Each pole of a C13 outlet needs a spring contact that joins a plug's blade to a copper rail. With three per outlet and twelve outlets a strip, that is 720,000 a year.

Datum: rail surface, below the middle of the blade; z toward the plug.

- Rail: copper angle, 5.6 wide across y, 0.8 thick. Its top is flat to 2.8 on one side of the datum and to 1 on the other, where it bends down.
- Blade: 4 (x) × 2 (y), entering along z. The outlet's face is at z = 20, and the blade's tip stops between z = 4 and 9.
- Pocket: 6 across y, at least 5 along x, roof at z = 18.5.
- 10 A continuous, in air up to 45 °C.
- A cord with three such blades must hold against 10 N and come out at 60 N or less. Assume friction of 0.17.
- The contact must keep its force with a plug left in for years.

Two leaves that squeeze the blade give two contact faces and no side load on the plug. The fork is folded from 0.8 mm phosphor bronze strip, 4.8 wide, a little more than the blade. It is made in a progressive die and on a multi-slide, laser welded to the rail, and tinned with it.

The leaves lean together to a free gap of 1 mm, so a 2 mm blade moves each by 0.5. Along the strip a leaf is 12.8 long, which gives 3 × 110,000 × 0.205 × 0.5 / 12.8³ = 16 N. Six leaves then hold a cord with 6 × 16 × 0.17 = 16 N. The root sees 16 × 12.8 / 0.51 = 400 MPa, so the strip must be of spring temper.

The leaves meet the blade at z = 12. Above that they flare at 28° to guide it in. The heels are bent to R1.6 inside, twice the thickness, and the fork is 5.6 wide there.

The model, in FreeCAD:

```python
"""C13 contact. Grips a C14 blade in a C13 outlet."""

from math import cos, radians, sin
import FreeCAD as App
import Part
from FreeCAD import Vector

LEAF_T, LEAF_R, FOOT, LEAF_TIP, FLARE = 0.8, 1.6, 0.8, 0.9, 28
C14_LEAF = (9, 9.2)
C13_FORK_W = 4.8  # 16 N a leaf


def polar(centre, radius, angle):
    """The point at a radius and angle from a centre."""
    return centre + Vector(
        0,
        radius * cos(radians(angle)),
        radius * sin(radians(angle)),
    )


def arc(centre, radius, start, end):
    """The arc about a centre from one angle to another."""
    return Part.Arc(
        polar(centre, radius, start),
        polar(centre, radius, (start + end) / 2),
        polar(centre, radius, end),
    ).toShape()


width = C13_FORK_W
length, lean = C14_LEAF
side = -width / 2

# Centres of the heel and bow bends, in YZ
heel = Vector(side, FOOT / 2, LEAF_T + LEAF_R)
bow = polar(polar(heel, 2 * LEAF_R + LEAF_T, lean), length, 90 + lean)

# Where the bow ends and the flared tip begins, on both faces of the strip
flare_in = polar(bow, LEAF_R, 180 - FLARE)
flare_out = polar(bow, LEAF_R + LEAF_T, 180 - FLARE)

tip_in = polar(flare_in, LEAF_TIP, 90 - FLARE)
tip_out = polar(flare_out, LEAF_TIP, 90 - FLARE)

profile = Part.Wire([
    Part.makeLine(Vector(side, 0, 0), Vector(side, FOOT / 2, 0)),
    arc(heel, LEAF_R + LEAF_T, -90, lean),
    Part.makeLine(polar(heel, LEAF_R + LEAF_T, lean), polar(bow, LEAF_R, 180 + lean)),
    arc(bow, LEAF_R, 180 + lean, 180 - FLARE),
    Part.makeLine(flare_in, tip_in),
    Part.makeLine(tip_in, tip_out),
    Part.makeLine(tip_out, flare_out),
    arc(bow, LEAF_R + LEAF_T, 180 - FLARE, 180 + lean),
    Part.makeLine(polar(bow, LEAF_R + LEAF_T, 180 + lean), polar(heel, LEAF_R, lean)),
    arc(heel, LEAF_R, lean, -90),
    Part.makeLine(Vector(side, FOOT / 2, LEAF_T), Vector(side, 0, LEAF_T)),
    Part.makeLine(Vector(side, 0, LEAF_T), Vector(side, 0, 0)),
])
leaf = Part.Face(profile).extrude(Vector(width, 0, 0))

# Round the corners of the tip
tip = max(leaf.Faces, key=lambda face: face.CenterOfMass.z)
leaf = leaf.makeFillet(0.4, [edge for edge in tip.Edges if edge.Length < width / 2])

result = leaf.fuse(leaf.mirror(Vector(0, 0, 0), Vector(0, 1, 0))).removeSplitter()
Part.show(result)
```
